A belt table that takes dough off boards needs its right side frame, which carries the shafts and encloses the drives. Positions are (distance from front, height above floor), mm.
- Legs, 40 square, at 93 and 2030; M10 bolts at heights 420 and 490. A 40 square brace runs inward from each at height 351.
- Belt drum: (1680, 636), shaft 30, four M10 on an 83 square.
- Belt gearbox: (1927, 493), shaft 35, four M10 on a 106 square, moving 16 along a line that falls 30° to the rear.
- Pinion shaft: (450, 472), spigot 62, four M10 on a 55.1 square.
- Rack wheels, M10, up to 700 N each: (93, 592), (560, 588), (700, 496). The first is bolted through the leg, the second through a 40 square tube welded upright to the wall.
- Belt bed, M8: (391, 749), (950, 768), (1510, 788), (2070, 807); it swings about the last.
- Take-up roller: slides 70 about (1880, 722).
- Tail roller bracket: rear end at 2220, height 787.
- Drives reach 138 outboard of the inner face.
- Also on the frame: the rack's buffers, two M6 each, at (625, 590) and (1545, 590); the rack gearbox's torque arm, M8, at (450, 572); the bed's jack screws, belt guides, end switches, guards, cover, junction box, sockets, cable conduit, the panel's post and the stop button.
- Flour, daily wiping; 30 a year.

The frame has to hold many shafts in line and leave room for the drives. One sheet of 3 mm stainless 304, laser cut and folded, does both: the cutting places all the wall's holes together, and no tool has to be bought.

It is a tray that opens outward. Its long flanges are 143.5 mm deep, which clears the 138 mm of the drives; the end flanges stop at 136.5 mm, where the cover's rim laps them. The long flanges end in 30 mm lips, which stiffen them and take the cover's screws. The top rises at 2°, as the bed's screws do. The corners are welded shut.

Slots do the adjusting. The bed has a plain hole at its pivot and upright slots at its other three screws. The gearbox has 30° slots to tension its chain. The take-up slot is 116 mm long, and the rear leg bolts have slots for the stand's welding error. Notches leave 6 mm round each leg for its welds.

The model, in build123d:

```python
"""Right housing."""

from collections import namedtuple
from math import cos, radians, sin, tan
from build123d import *

INNER = 1000  # from the middle to each housing
HOUSING_W, HOUSING_L = 145, 2220
BOTTOM_Z, TOP_Z = 360, 790  # at the front
RISE = 2  # degrees by which housing tops and belt climb toward the tail
WALL, WALL_R, LIP, LIP_SHORT = 3, 4, 30, 3  # long bends end short of the corners
COVER_T = 1.5
COVER_SCREW_Y, COVER_SCREW_EDGE = (60, 760, 1460, 2160), 19
CORNER_GAP = 0.5  # between the flanges of a folded box; the weld that shuts it is not drawn
NOTCH_GAP, LEG_SLOT = 6, 6  # round the legs and their welds; the rear bolts' slots take up the stand's length
BACK_SCREW_X = 22
BACK_SCREW_Z = (660, 690)
FRONT_Y = 1612
FRONT_SCREW_AHEAD = 24
FRONT_SCREW_Z = (590, 730)
TUBE = 40
LEG_Y = (93, 2030)
HIGH_BRACE_Z = 351
LEG_BOLT_Z = (420, 490)
BELT_T = 2
BELT_BELOW_TOP = 30
BED_SCREW_U = (390, 950, 1510, 2070)
BED_SCREW_V = -23
BED_ADJUST = 6  # the bed swings about its rear screws in upright slots; two jack screws set the nose 1 to 3 above a board
JACK_BLOCK = (40, 25, 20)
JACK_GAP = 14
LUG_W = 20
LUG_PITCH = 40
ROLLER_D = 100
TAIL_U = 2257
TAKE_UP_Y = 1880
TAKE_UP_TRAVEL = 70
TAKE_UP_X = 25
TAKE_UP_HOLE = 12
BRACKET_T = 4
EYE_UP = 65
TAIL_BOLT_X, TAIL_BOLT_PITCH = 45, 70
BLOCK = 40
TENON_W = 20
SLOT_PLAY = 0.5
BELT_GUIDE_AT = 190
DRUM = (1680, 636)
DRIVE_SHAFT_D = 35
CHAIN_PITCH = 15.875
CHAIN_SPAN, CHAIN_SLOPE, CHAIN_ADJUST = 18, -30, 16  # pitches between the shafts, degrees, length of the slots
FlangeUnit = namedtuple("FlangeUnit", "bore side pitch foot boss height ring start reach screw spigot")
UCF206 = FlangeUnit(30, 108, 83, 13, 75, 31, 44, 2, 40, 36, 0)
UCFC204 = FlangeUnit(20, 100, 55.1, 10, 58, 20, 32, -3, 28, 24, 62)  # its spigot locates the pinion shaft in the wall
SPIGOT_PLAY = 0.2
GEAR_FLANGE_PITCH = 106
TORQUE_ARM = 100
RACK_TOP = 690
STROKE = 800
PARK = 20  # the rack is loaded this much further out, with 810 open before the nose
SIDE_TUBE_H = 50
CHANNEL_H = 100
GUIDE_H = 50
SIDE_GUIDE_SCREW = 15
GUIDE_SCREW_PITCH = 70
MODULE = 2
TEETH = 50
MESH_PLAY = 0.2  # set by the rear wheels and the carriers, which hold the flange of the toothed rack between them
PINION_Y = 450
TOOTHED = 20
WHEEL_Y = (LEG_Y[0], 560)
WHEEL_D = 88
CARRIER_Y = 700
WHEEL_HOLE = 12  # lets each wheel be set 1 up or down
CARRIER_ADJUST = 4  # its slot; it is set 0.2 under the rail, and drawn touching
WHEEL_FLAT = 0.04  # by which the rack's weight flattens an acetal tread, taken alike for all six
GUARD_W = 124
GUARD_EAR = 28
GUARD_SCREW_DROP = 20
STOP_SCREW_PITCH = 22
STOP_Y = 680
STOP_T = 30
BUFFER_L = 20
POST_X = 1072
POST_U = 101
FOOT_PLATE_SCREWS = ((1022, 110), (1022, 146), (1088, 146), (1088, 46))
BUTTON_X = 1033
BUTTON_U = 58
BUTTON_RELIEF = 34
ENCODER_ARM = 80
CONDUIT = (1100, 430)
CONDUIT_PITCH = 64
CONDUIT_HOLE = 26
BOX_AT = (1100, 650)
BOX_SCREWS = (190, 140)
SOCKET_X, POWER_SOCKET_Z, SIGNAL_SOCKET_Z = 70, 450, 620
SOCKET_CUT = (35, 60)
SOCKET_SCREWS = (32, 83)
EYE_GLAND, MOTOR_GLAND, EARTH, POST_HOLE = (88, 780), (2120, 430), (2130, 540), 30
CLEAR = {3: 3.4, 4: 4.5, 5: 5.5, 6: 6.6, 8: 9, 10: 11, 12: 12.5, 16: 16.5, 18: 18.5}
RIVET_NUT = {4: (6, 8), 5: (7, 9)}  # hole, length as set
X, Y, Z = Vector(1, 0, 0), Vector(0, 1, 0), Vector(0, 0, 1)
SIDES = (-1, 1)
BASE = (Align.CENTER, Align.CENTER, Align.MIN)
HOUSING_DEEP = HOUSING_W - COVER_T
BED = Location((0, 0, TOP_Z - BELT_BELOW_TOP - BELT_T), (RISE, 0, 0))
RAIL_TOP = RACK_TOP - SIDE_TUBE_H
RAIL_Z = RAIL_TOP - CHANNEL_H / 2
PINION_R = MODULE * TEETH / 2
PITCH_LINE_Z = RAIL_TOP - CHANNEL_H - TOOTHED + MODULE
PINION = (PINION_Y, PITCH_LINE_Z - PINION_R - MESH_PLAY)
CHAIN_L = CHAIN_SPAN * CHAIN_PITCH
GEAR_SHAFT = (DRUM[0] + CHAIN_L * cos(radians(CHAIN_SLOPE)), DRUM[1] + CHAIN_L * sin(radians(CHAIN_SLOPE)))
BUFFER_Y = (STOP_Y - PARK - BUFFER_L, STOP_Y + STOP_T + STROKE + BUFFER_L)  # the faces that the buffers stand on
SWITCH_Y = (STOP_Y + STOP_T / 2 - PARK, STOP_Y + STOP_T / 2 + STROKE)
GUARD_SCREW_PITCH = GUARD_W + GUARD_EAR + 4


def on(place, x, y, z):
    """A point of a tilted frame, in the machine's."""
    return (place * Pos(x, y, z)).position


def on_bed(u, v):
    """y and z of a point of the bed."""
    return tuple(on(BED, 0, u, v))[1:]


def top_z(y):
    return TOP_Z + y * tan(radians(RISE))


def square(centre, pitch, other=None):
    """The four corners of a bolt pattern."""
    return [(centre[0] + i * pitch / 2, centre[1] + k * (other or pitch) / 2) for i in SIDES for k in SIDES]


def at(point, z_dir=Z, x_dir=None):
    """A place whose z axis points along z_dir."""
    return Location(Plane(point, x_dir=x_dir or (X if abs(Vector(z_dir).X) < 0.9 else Z), z_dir=z_dir))


TAIL = on_bed(TAIL_U, -ROLLER_D / 2)
TAKE_UP = (TAKE_UP_Y, TAIL[1] - EYE_UP)
DOWN_RUN = (Vector(0, *DRUM) - Vector(0, *TAIL)).normalized()  # the belt's way from the tail roller to the drum
BELT_GUIDE = Vector(0, *TAIL) + DOWN_RUN * BELT_GUIDE_AT + X.cross(DOWN_RUN) * (ROLLER_D + BELT_T - GUIDE_H) / 2
BELT_GUIDE_SCREWS = [tuple(BELT_GUIDE + X.cross(DOWN_RUN) * SIDE_GUIDE_SCREW + DOWN_RUN * k * GUIDE_SCREW_PITCH / 2)[1:] for k in SIDES]
WHEEL_PLAY = CHANNEL_H - 2 * BRACKET_T - WHEEL_D  # the front wheels bear the rail's upper flange, and the rear ones hold its lower flange down
WHEEL_AT = [(y, RAIL_Z - k * (WHEEL_PLAY / 2 + WHEEL_FLAT)) for y, k in zip(WHEEL_Y, SIDES)]
WHEEL_HOLES = [(y, round(z)) for y, z in WHEEL_AT]
CARRIER = (CARRIER_Y, RAIL_Z - (CHANNEL_H + WHEEL_D) / 2 + WHEEL_FLAT)
BED_SCREWS = [on_bed(u, BED_SCREW_V) for u in BED_SCREW_U]
LEG_BOLTS = [(y, z) for y in LEG_Y for z in LEG_BOLT_Z]
JACK_TIP = BED_SCREWS[0][1] - JACK_BLOCK[1] / 2
LUG = (BED_SCREWS[0][0], JACK_TIP - JACK_GAP - LUG_W / 2)
LUG_SCREWS = [(LUG[0] + k * LUG_PITCH / 2, LUG[1]) for k in SIDES]
FRONT_SCREWS = [(FRONT_Y - FRONT_SCREW_AHEAD, z) for z in FRONT_SCREW_Z]
TORQUE_BOLT = (PINION[0], PINION[1] + TORQUE_ARM)
BUFFER_SCREWS = [(y + way * STOP_T / 2, RAIL_Z + k * STOP_SCREW_PITCH / 2) for y, way in zip(BUFFER_Y, SIDES) for k in SIDES]
CONDUIT_SCREWS = [(CONDUIT[0] + k * CONDUIT_PITCH / 2, CONDUIT[1]) for k in SIDES]
TAIL_BOLT_Z = [TAIL[1] + k * TAIL_BOLT_PITCH / 2 for k in SIDES]
COVER_SCREWS = [(y, z) for y in COVER_SCREW_Y for z in (BOTTOM_Z + COVER_SCREW_EDGE, top_z(y) - COVER_SCREW_EDGE)]
GUARD_SCREWS = [(PINION[0] + k * GUARD_SCREW_PITCH / 2, PINION[1] - GUARD_SCREW_DROP) for k in SIDES]
PILLARS = [(y, z + ENCODER_ARM) for y, z in (DRUM, PINION)]
SOCKET_HOLES = [p for z in (POWER_SOCKET_Z, SIGNAL_SOCKET_Z) for p in square((SOCKET_X, z), *SOCKET_SCREWS)]


def pierce(points, d, depth, plane=Plane.XY):
    """Round holes through a wall that lies within depth of the plane."""
    with Locations(*[plane.location * Pos(*p) for p in points]):
        Hole(d / 2, depth)


def fold(start, end, out, up, t, r, height, wing=(0, 0)):
    """A square flange on the sheet edge from start to end, which lie on the outer face.

    out leads away from the sheet, and the flange rises along up to height. Its wings close the corners of a box.
    """
    along = (end - start).normalized()
    with BuildSketch(Plane(start + up * (r + t), x_dir=out, z_dir=up.cross(out))) as bend:
        Circle(r + t)
        Circle(r, mode=Mode.SUBTRACT)
        Rectangle(r + t, r + t, align=Align.MIN, mode=Mode.INTERSECT)
    extrude(bend.sketch, (end - start).length, dir=along)
    middle = (start - along * wing[0] + end + along * wing[1]) / 2 + out * (r + t / 2)
    with Locations(at(middle + up * (r + t), up, along)):
        Box((end - start).length + sum(wing), t, height - r - t, align=BASE)


def inset(corners, by):
    """The corners of an anticlockwise outline, moved inward."""
    points = [Vector(*corner) for corner in corners]
    normals = [Z.cross((b - a).normalized()) for a, b in zip(points, points[1:] + points[:1])]
    return [p + (m + n) * (by / (1 + m.dot(n))) for p, m, n in zip(points, normals[-1:] + normals[:-1], normals)]


def pan(corners, t, r, depth, lip=0):
    """A tray folded toward +z. Its long flanges lap the short ones, and may end in a return lip."""
    base = inset(corners, r + t)
    with BuildSketch() as floor:
        Polygon(*base, align=None)
    extrude(floor.sketch, t)
    height = depth - r - t if lip else depth
    for k in range(4):
        start, end = base[k], base[(k + 1) % 4]
        along = (end - start).normalized()
        out = along.cross(Z)
        wing = [(start - Vector(*corners[k])).dot(along), (Vector(*corners[(k + 1) % 4]) - end).dot(along)]
        if k % 2 or not lip:
            fold(start, end, out, Z, t, r, height, [w - k % 2 * (t + CORNER_GAP) for w in wing])
        else:
            fold(start + along * LIP_SHORT, end - along * LIP_SHORT, out, Z, t, r, height, [w + LIP_SHORT for w in wing])
            rim = out * (r + t) + Z * height
            fold(start - along * (wing[0] - LIP_SHORT) + rim, end + along * (wing[1] - LIP_SHORT) + rim, Z, -out, t, r, lip)


def housing_outline():
    return [(0, BOTTOM_Z), (HOUSING_L, BOTTOM_Z), (HOUSING_L, top_z(HOUSING_L)), (0, TOP_Z)]


side = 1

rear = Plane((HOUSING_L, 0, 0), x_dir=Z, z_dir=-X)
top = Plane((0, TOP_Z, -INNER), x_dir=Z, z_dir=Y.rotate(Axis.Z, RISE))
through = WALL + 1
with BuildPart() as tray:
    pan(housing_outline(), WALL, WALL_R, HOUSING_DEEP, LIP)
    with Locations(*[(y, HIGH_BRACE_Z, 0) for y in LEG_Y]):
        Box(TUBE + 2 * NOTCH_GAP, TUBE + 2 * NOTCH_GAP, WALL + TUBE + NOTCH_GAP, align=BASE, mode=Mode.SUBTRACT)
    pierce([*LEG_BOLTS[:2], *square(DRUM, UCF206.pitch), *square(PINION, UCFC204.pitch)], CLEAR[10], through)
    pierce(WHEEL_HOLES, WHEEL_HOLE, through)
    pierce([*LUG_SCREWS, BED_SCREWS[-1]], CLEAR[8], through)
    pierce(BUFFER_SCREWS, CLEAR[6], through)
    pierce(BELT_GUIDE_SCREWS, CLEAR[5], through)
    pierce([DRUM], UCF206.bore + 4, through)
    pierce([PINION], UCFC204.spigot + SPIGOT_PLAY, through)
    pierce([CONDUIT], CONDUIT_HOLE, through)
    pierce(GUARD_SCREWS + FRONT_SCREWS, RIVET_NUT[5][0], through)
    pierce(COVER_SCREWS, RIVET_NUT[5][0], through, Plane.XY.offset(HOUSING_DEEP))
    pierce([(TAIL_BOLT_X, z) for z in TAIL_BOLT_Z], CLEAR[8], through, rear)
    pierce([(TAKE_UP_X, TAKE_UP[1])], TAKE_UP_HOLE, through, rear)
    pierce([EYE_GLAND], CLEAR[12], through, rear)
    pierce([(BACK_SCREW_X, z) for z in BACK_SCREW_Z], RIVET_NUT[5][0], through, rear)
    with BuildSketch() as slots:
        with Locations(*LEG_BOLTS[2:]):
            SlotCenterToCenter(LEG_SLOT, CLEAR[10])
        with Locations(*BED_SCREWS[:-1]):
            SlotCenterToCenter(BED_ADJUST, CLEAR[8], 90)
        with Locations(CARRIER):
            SlotCenterToCenter(CARRIER_ADJUST, CLEAR[10], 90)
        with Locations(TAKE_UP):
            RectangleRounded(BLOCK + TAKE_UP_TRAVEL + 6, TENON_W + SLOT_PLAY, 3)
        if side > 0:
            with Locations(*square(GEAR_SHAFT, GEAR_FLANGE_PITCH)):
                SlotCenterToCenter(CHAIN_ADJUST, CLEAR[10], CHAIN_SLOPE)
            with Locations(GEAR_SHAFT):
                SlotCenterToCenter(CHAIN_ADJUST, DRIVE_SHAFT_D + 3, CHAIN_SLOPE)
    extrude(slots.sketch, WALL, mode=Mode.SUBTRACT)
    if side > 0:
        pierce([TORQUE_BOLT], CLEAR[8], through)
        pierce(CONDUIT_SCREWS, CLEAR[5], through)
        pierce([(y, RAIL_Z) for y in SWITCH_Y], CLEAR[18], through)
        pierce([MOTOR_GLAND], CLEAR[16], through)
        pierce([EARTH], CLEAR[6], through)
        pierce(square(BOX_AT, *BOX_SCREWS), RIVET_NUT[4][0], through)
        pierce(SOCKET_HOLES, RIVET_NUT[4][0], through, rear)
        pierce([(POST_X, POST_U)], POST_HOLE, through, top)
        pierce([(BUTTON_X, BUTTON_U)], BUTTON_RELIEF, through, top)
        pierce(FOOT_PLATE_SCREWS, CLEAR[5], through, top)
        with BuildSketch(rear) as windows:
            with Locations((SOCKET_X, POWER_SOCKET_Z), (SOCKET_X, SIGNAL_SOCKET_Z)):
                RectangleRounded(*SOCKET_CUT, 2)
        extrude(windows.sketch, WALL, mode=Mode.SUBTRACT)
    else:
        pierce(PILLARS, CLEAR[6], through)
        mirror(about=Plane.XY, mode=Mode.REPLACE)

result = tray.part
```
